Three concentric shafts run through a robot's forearm. This gear drives the outermost one. It also carries a bearing for the shaft inside it.

Heights run forward from the gear's rear face.

- Pinion: module 2, 31 teeth, 20°, on an axis 93 mm away, teeth from −1 to 19 mm. The ratio is 1:2.
- Drive shaft: 48 mm seat from 10 to 63 mm, made 0.03 mm oversize for a press fit, then a 50 mm shoulder. A 6 mm wide key, 16 mm long, is centred at 34 mm and stands 1.5 mm proud.
- Main bearing, 60 × 85 × 13 mm, at 50 to 63 mm; its inner ring turns with this part.
- Inner shaft's bearing, 45 × 58 × 7 mm, at 0 to 7 mm; its outer ring turns with this part.
- The next gear's teeth end at −4 mm.
- 47 N m peak, reversing, at 1,625 rpm, in grease.
- The maker cannot grind tooth flanks. 3,000 a year.

One piece holds the teeth and both bearing seats, so the seats can be ground true to each other. It is 16MnCr5, turned, broached, hobbed, case-hardened, ground on its seats and lapped on its flanks.

A 1:2 ratio gives 62 teeth, 128 mm over the tips. They are 18 mm wide, 1 mm inside the pinion at each end. The tooth force is 47 / 0.062 = 760 N, only about 50 MPa at the root. Each tooth is thinned by 0.1 mm to leave room for quench distortion.

The rear face has a 58 mm pocket, 7 mm deep, for the inner bearing. Ahead of it a 54 mm recess clears that bearing's inner ring. In front, a 66 mm hub ends in a shoulder at 50 mm for the main bearing, which sits on a 60 mm journal. The 48 mm bore's keyway runs right through, so it can be broached. It leaves 4.1 mm of wall under the journal.

The pocket is bored 0.01 mm loose, so that it slides over the inner bearing, which is already pressed on its shaft. But the bearing's outer ring turns under a load from the next gear's teeth that does not turn with it, so a loose ring would creep round and wear the pocket. Retaining compound on the ring's degreased outside therefore bonds it in at assembly. The main bearing's housing goes on before the compound sets, to hold the gear in line. After that, the gear and the inner shaft come out together.

A grinding wheel cannot cut a sharp corner, so each bearing seat ends in a relief 1.5 mm wide and 0.2 mm deep at its shoulder. The journal's relief leaves 3.9 mm of wall over the keyway.

The model, in build123d:

```python
"""J4 wheel. z runs forward; the gear's rear face, from which the heights are counted, lies at z = 204."""

from collections import namedtuple
from math import acos, cos, degrees, pi, radians, sin, tan
from build123d import *

X, Y, Z = Vector(1, 0, 0), Vector(0, 1, 0), Vector(0, 0, 1)
PITCH = {4: 0.7, 5: 0.8, 6: 1, 8: 1.25, 10: 1.5, 12: 1.75, 16: 2, 20: 2.5, 24: 3}
LEAD_IN = 0.5
SLIP = 0.03
SEAT = 0.012
HOUSED = 0.01  # H6: a bearing's outer ring slides in its bore; in this gear, retaining compound then bonds it
GRIND_WIDTH, GRIND_DEPTH = 1.5, 0.2  # relief for the grinding wheel, at the shoulder of a bearing seat
RAMP = 2
RAMP_ANGLE = 30
RAMP_RISE = RAMP * tan(radians(RAMP_ANGLE))
Round = namedtuple("Round", "start outside inside cones funnels", defaults=((), (), ()))
Teeth = namedtuple("Teeth", "module count start end angle", defaults=(20,))
Keyway = namedtuple("Keyway", "width reach start end")


def polar(radius, angle):
    return radius * cos(radians(angle)), radius * sin(radians(angle))


def evenly(count, first=0):
    return [first + 360 * k / count for k in range(count)]


BACKLASH = 0.05  # modules that each spur tooth is thinned by: room for the quench, as the flanks are lapped in place of ground
WHEEL_COUNT = 62
WRIST_MODULE = 2
WHEEL_TEETH = {j: Teeth(WRIST_MODULE, WHEEL_COUNT, x, x + 18) for j, x in (("J4", 204), ("J5", 182), ("J6", 160))}
WHEELS = {"J4": Round(204, ((128, 222), (66, 254), (60 - 2 * GRIND_DEPTH, 254 + GRIND_WIDTH), (60 + SEAT, 267)),
                      ((58 + HOUSED, 211 - GRIND_WIDTH), (58 + 2 * GRIND_DEPTH, 211), (54, 213), (48, 267))),
          "J5": Round(182, ((128, 200), (48, 204), (45 + SEAT, 211)), ((42 + HOUSED, 189), (39, 191), (34, 211))),
          "J6": Round(149, ((30 + SEAT, 156), (33, 160), (128, 178), (33, 182), (30 + SEAT, 189)), ((19, 189),))}
SHAFT_KEY = (6, 4, 16)


def outline(plane, points):
    """A polygon on a plane, rounded at the corners that have a radius."""
    with BuildSketch() as sketch:
        flat = [p[:2] for p in points]
        clockwise = sum(a[0] * b[1] - a[1] * b[0] for a, b in zip(flat, flat[1:] + flat[:1])) < 0
        Polygon(*(flat[::-1] if clockwise else flat), align=None)
        for u, v, radius in (p for p in points if len(p) > 2 and p[2]):
            fillet(sketch.vertices().sort_by_distance((u, v, 0))[0], radius)
    return plane * sketch.sketch.face()


def oblong(u0, u1, v0, v1, radius=0):
    return [(u0, v0, radius), (u1, v0, radius), (u1, v1, radius), (u0, v1, radius)]


def pad(axis, start, end, points, edge=0, mode=Mode.ADD, at=(Pos(),), draft=0):
    """Extrudes corners from start to end along an axis: (y, z) along X, (x, z) along Y, (x, y) along Z. edge rounds both rims."""
    plane = Plane.YZ.offset(start) if axis == X else Plane.XZ.offset(-start) if axis == Y else Plane.XY.offset(start)
    with BuildPart(mode=Mode.PRIVATE) as feature:
        extrude(outline(plane, points), end - start, dir=axis, taper=draft)
        if edge:
            rims = feature.faces().sort_by(Axis((0, 0, 0), axis))
            fillet(rims[0].edges() + rims[-1].edges(), edge)
    add([place * feature.part for place in at], mode=mode)


def drum(points, at=(Pos(),), mode=Mode.ADD):
    """Revolves corners (radius, z) about the z of each place."""
    with BuildPart(mode=Mode.PRIVATE) as feature:
        revolve(outline(Plane.XZ, points), Axis.Z)
    add([place * feature.part for place in at], mode=mode)


def boss(diameter, start, end, at=(Pos(),), edge=0, mode=Mode.ADD):
    drum([(0, start), (diameter / 2, start), (diameter / 2, end, edge), (0, end)], at, mode)


def contour(start, steps, side, tapers=()):
    """Corners (radius, z) along stepped diameters, with a lead-in on each outer corner but those of screw holes. side: 1 outside, -1 in a bore."""
    points = []
    for k, (d, end) in enumerate(steps):
        before, after = (steps[i][0] if 0 <= i < len(steps) else d - side * 99 for i in (k - 1, k + 1))
        r, eased = d / 2, d / 2 - side * LEAD_IN if side > 0 or d > 12 else 0
        points += [(eased, start), (r, start + LEAD_IN)] if eased and side * (d - before) > 2.5 * LEAD_IN else [(r, start)]
        points += [(r, end - LEAD_IN), (eased, end)] if eased and side * (d - after) > 2.5 * LEAD_IN else [(r, end)]
        start = end
    for end, length, d in tapers:
        k = next(k for k, (_, z) in enumerate(points) if z > end - length)
        points = [*points[:k], (points[k][0], end - length), (d / 2, end), *(p for p in points if p[1] > end)]
    return points


def walls(shape):
    """Outer and inner corners of a stepped round piece."""
    return contour(shape.start, shape.outside, 1, shape.cones), contour(shape.start, shape.inside or ((0, shape.outside[-1][1]),), -1, shape.funnels)


def turn(shape):
    outer, inner = walls(shape)
    drum(outer + inner[::-1])


def drill(holes):
    """Cuts holes: threads at their major diameter, blind ones with the tap drill's point, bores with a lead-in."""
    tools = []
    for d, depth, kind, thread, fine in dict.fromkeys(h[1:] for h in holes):
        r = d / 2
        if kind == "tap":
            core = r - (fine or PITCH[d]) / 2
            wall = [(r, 0), (r, -thread), (core, -thread), (core, -depth), (0, -depth - 0.6 * core)]
        elif kind in ("bore", "fit"):
            wall = [(r + LEAD_IN, 0), (r, -LEAD_IN), (r, -depth), (0, -depth)]
        elif kind == "sealed fit":
            wall = [(r + RAMP_RISE, 0), (r, -RAMP), (r, -depth), (0, -depth)]
        elif kind.startswith("blind"):
            wall = [(r, 0), (r, -depth), (0, -depth - 0.6 * r)]
        else:
            wall = [(r, 0), (r, -depth), (0, -depth)]
        tool = revolve(outline(Plane.XZ, [(0, 0), *wall]), Axis.Z, mode=Mode.PRIVATE)
        tools += [h.at * tool for h in holes if h[1:] == (d, depth, kind, thread, fine)]
    if tools:
        add(tools, mode=Mode.SUBTRACT)


def relief(groove):
    boss(*groove, mode=Mode.SUBTRACT)


def half_tooth(module, count, angle, radius, play):
    """Half the angle, in degrees, that an involute tooth spans at a radius."""
    pitch, involute = module * count / 2, lambda a: tan(a) - a
    base = pitch * cos(radians(angle))
    return degrees((pi * module / 2 - play) / (2 * pitch) + involute(radians(angle)) - involute(acos(min(base / radius, 1))))


def gear_outline(teeth, wider=0, tip=1, root=1.25):
    """An involute wheel with a tooth on +x, at the height where its teeth start."""
    pitch, play = teeth.module * teeth.count / 2, BACKLASH * teeth.module - wider
    low, high = pitch - root * teeth.module, pitch + tip * teeth.module
    foot = max(low, pitch * cos(radians(teeth.angle)))
    flank = [(r, half_tooth(teeth.module, teeth.count, teeth.angle, r, play)) for r in (foot, (1.2 * foot + 0.8 * high) / 2, high)]
    step, edges = 360 / teeth.count, []
    for a in evenly(teeth.count):
        for side in (-1, 1):
            edges.append(Edge.make_three_point_arc(*(polar(r, a + side * h) for r, h in flank)))
            if foot > low:
                edges.append(Edge.make_line(polar(low, a + side * flank[0][1]), polar(foot, a + side * flank[0][1])))
        edges.append(Edge.make_three_point_arc(*(polar(high, a + k * flank[2][1]) for k in (-1, 0, 1))))
        edges.append(Edge.make_three_point_arc(*(polar(low, a + b) for b in (flank[0][1], step / 2, step - flank[0][1]))))
    return Pos(0, 0, teeth.start) * Face(Wire(edges))


def hob(teeth):
    """Cuts the gaps between the teeth of a turned blank."""
    around = Face(Wire.make_circle(teeth.module * (teeth.count / 2 + 2), Plane.XY.offset(teeth.start)))
    extrude(around - gear_outline(teeth, tip=1.05), teeth.end - teeth.start, dir=Z, mode=Mode.SUBTRACT)


def broach(keyway):
    pad(Z, keyway.start, keyway.end, oblong(0, keyway.reach, -keyway.width / 2, keyway.width / 2), mode=Mode.SUBTRACT)


def wheel_keyway(joint):
    wheel = WHEELS[joint]
    return Keyway(SHAFT_KEY[0] + SLIP, wheel.inside[-1][0] / 2 + 1.7, wheel.start, wheel.inside[-1][1])


joint = "J4"
shape = WHEELS[joint]
holes = ()
teeth = WHEEL_TEETH[joint]
keyway = wheel_keyway(joint)
groove = None

with BuildPart() as piece:
    turn(shape)
    drill(holes)
    if groove:
        relief(groove)
    if keyway:
        broach(keyway)
    if teeth:
        hob(teeth)

result = piece.part
```
